Each gripper jaw is also an air cylinder, and this cover closes its outer end: it keeps in the cylinder's cap and the wipers of the guides. With (y, z) from the cylinder's axis, the jaw's end runs from y = −68 to 53, is 86 mm wide and is waisted to 72 mm round the bore. The cap is 65 mm across, lies flush, and has a 30 mm boss that stands out 4 mm. Guides of 20 mm with 25 mm wipers sit at (38, ±28), one of 25 mm with a 30 mm wiper at (−49, 0), and fixed 10 mm tubes pass at (43, ±8). A finger seats on the jaw at y = −68 and must touch nothing else. The cap pushes outward with 3.3 kN at each closing stop. At full opening an end plate is 5 mm away, less 0.65 mm of cushion travel. Dust is present; 80 a year.

A flat plate does the whole job, so it is laser-cut from 4 mm stainless sheet, which stands the dust uncoated. With the jaw open, 5 − 4 − 0.65 leaves 0.35 mm to the end plate.

The outline follows the jaw, except that the front edge stands back 0.5 mm. A rough cut edge there could otherwise lift the finger off its seat.

A 30.5 mm hole passes the cap's boss and leaves a wide ring on the 65 mm cap. The holes round the guides are 22 and 27 mm. They clear the guides by 1 mm and overlap each wiper by 1.5 mm.

Four countersunk M4 screws keep the outer face flat. The rear pair is nearer the load and takes 3.3 × 36 / 55 / 2 = 1.1 kN on each screw.

The part in build123d (millimetres):

```python
"""Jaw cover.

It lies flat: x and y here are y and z of the jaw, from the cylinder's axis. The face on the jaw is z = 0, and the countersunk outer face is z = 4."""

import math
from build123d import *

CLEAR = {4: 4.5, 5: 5.5, 6: 6.6, 8: 9, 10: 11}  # ISO 273 medium
COUNTERSINK = 9  # ISO 10642 M4
HALF_WIDTH = 43
REAR_D = 20
FRONT_D = 25
REAR_GUIDES, FRONT_GUIDE = [(38, 28), (38, -28)], (-49, 0)  # y, z
CROSS_TUBES = [(43, 8), (43, -8)]  # carry the air to the far end
JAW_COVER_T = 4
JAW_REAR_Y, JAW_FACE_Y = 53, -68
JAW_CORNERS = (3, 1)
STRIP_Z, STRIP_Y, STRIP_END_Y = 41, 29, 13  # sunk flat along each side
BULGE_R, SMALL_COVE, LARGE_COVE, WAIST_END_Y = 36, 8.5, 20, -33  # waist round the bore
TUBE_WAY = 11.5  # round the cross tubes
JAW_COVER_SCREWS = [(19, 34.5), (19, -34.5), (-36, 26), (-36, -26)]
JAW_COVER_GAP = 0.5  # the cover's cut edge stands back from the jaw's face, so that the finger bears on the jaw alone
CAP_BOSS_D = 30
DOWN = (Align.CENTER, Align.CENTER, Align.MAX)
WAYS = {"+X": (1, 0, 0), "-X": (-1, 0, 0), "+Y": (0, 1, 0), "-Y": (0, -1, 0), "+Z": (0, 0, 1), "-Z": (0, 0, -1)}


def spots(way, level, points):
    """Points on a face that looks along way; each is given by its other two coordinates."""
    k = "XYZ".index(way[1])
    return [(*p[:k], level, *p[k:]) for p in points]


def on(way, level, points):
    """Places on that face, with z pointing out of it."""
    return [Plane(p, z_dir=WAYS[way]).location for p in spots(way, level, points)]


def drilled(d, depth, lead=0):
    Cylinder(d / 2, depth, align=DOWN, mode=Mode.SUBTRACT)
    if lead:
        Cone(d / 2, d / 2 + lead, lead, align=DOWN, mode=Mode.SUBTRACT)


def cove_foot(rim, r, turn):
    """Where a cove of radius r, which starts at rim, runs into the bulge round the bore."""
    far, reach = math.hypot(*rim), BULGE_R + r
    a = math.atan2(rim[1], rim[0]) + turn * math.acos((far**2 + reach**2 - r**2) / (2 * far * reach))
    return BULGE_R * math.cos(a), BULGE_R * math.sin(a)


def jaw_outline(face=JAW_FACE_Y):
    rear, front = JAW_CORNERS
    step = (STRIP_Y - math.sqrt(SMALL_COVE**2 - (SMALL_COVE - HALF_WIDTH + STRIP_Z) ** 2), STRIP_Z)
    strip, waist = (STRIP_END_Y, STRIP_Z), (WAIST_END_Y, HALF_WIDTH)
    with BuildSketch() as outline:
        with BuildLine():
            Polyline(waist, (face + front, HALF_WIDTH), (face, HALF_WIDTH - front), (face, 0), (JAW_REAR_Y, 0),
                     (JAW_REAR_Y, HALF_WIDTH - rear), (JAW_REAR_Y - rear, HALF_WIDTH), (STRIP_Y, HALF_WIDTH))
            RadiusArc((STRIP_Y, HALF_WIDTH), step, SMALL_COVE)
            Line(step, strip)
            RadiusArc(strip, cove_foot(strip, SMALL_COVE, 1), SMALL_COVE)
            RadiusArc(cove_foot(strip, SMALL_COVE, 1), cove_foot(waist, LARGE_COVE, -1), -BULGE_R)
            RadiusArc(cove_foot(waist, LARGE_COVE, -1), waist, LARGE_COVE)
        make_face()
        mirror(about=Plane.XZ)
    return outline.sketch


def jaw_cover_blank():
    with BuildSketch() as blank:
        add(jaw_outline(JAW_FACE_Y + JAW_COVER_GAP))
        for d, places in (CAP_BOSS_D + 0.5, [(0, 0)]), (REAR_D + 2, REAR_GUIDES), (FRONT_D + 2, [FRONT_GUIDE]), (TUBE_WAY, CROSS_TUBES):
            with Locations(*places):
                Circle(d / 2, mode=Mode.SUBTRACT)
    return blank.sketch


with BuildPart() as cover:
    extrude(jaw_cover_blank(), JAW_COVER_T, dir=(0, 0, 1))
    with Locations(*on("+Z", JAW_COVER_T, JAW_COVER_SCREWS)):
        drilled(CLEAR[4], JAW_COVER_T, (COUNTERSINK - CLEAR[4]) / 2)

result = cover.part
```
